- The drink's container in a robot's shaker: at least 0.5 l, ice and spirits, shaken hard.
- Datum: its closed end.
- Holder: half round inside, 39.7 mm radius, 120 mm long; the cup slides in lengthwise.
- Top: its skirt, 81.6 mm inside, goes over the open end. It locks on three 3 mm pins welded to the cup 127.5 mm up, with feet 4.5 mm across.
- Seal: a rubber channel, 4 mm deep with a 1 mm groove, grips the rim.
- A steel rail is welded along its back, from 8 to 62 mm.
- Food contact, acid juice, daily washing by hand or machine.
- 600 a year.

Juice and daily washing call for stainless 304 with no seam to trap anything, so the cup is deep drawn from one round of sheet. The blank is about 217 mm across for a cup of 76 mm. That ratio of 2.9 is too much for one draw; it takes three, with an anneal between. Then it is trimmed and polished.

It is 77.4 mm outside, which leaves 1 mm to the holder's radius. The wall is 1.21 mm, so the seal's 1 mm groove grips it, and pins and rail can be welded on.

At 136 mm long it holds 0.59 l. The rim stands 8.5 mm above the pins, so the seal's channel ends about 2 mm clear of their feet. The bottom is flat, with a 5 mm inside radius that a sponge can reach.

The model, in CadQuery:

```python
"""Shaker cup."""

import cadquery as cq

JACKET_T = 2.28
JACKET_R = 42
CUP_T, CUP_PLAY, CUP_LENGTH = 1.21, 1, 136
CUP_R = JACKET_R - JACKET_T - CUP_PLAY

cup = (
    cq.Workplane("XY")
    .circle(CUP_R)
    .extrude(CUP_LENGTH)
    .faces("<Z")
    .edges()
    .fillet(5 + CUP_T)
    .faces(">Z")
    .shell(-CUP_T)
)

result = cup
```
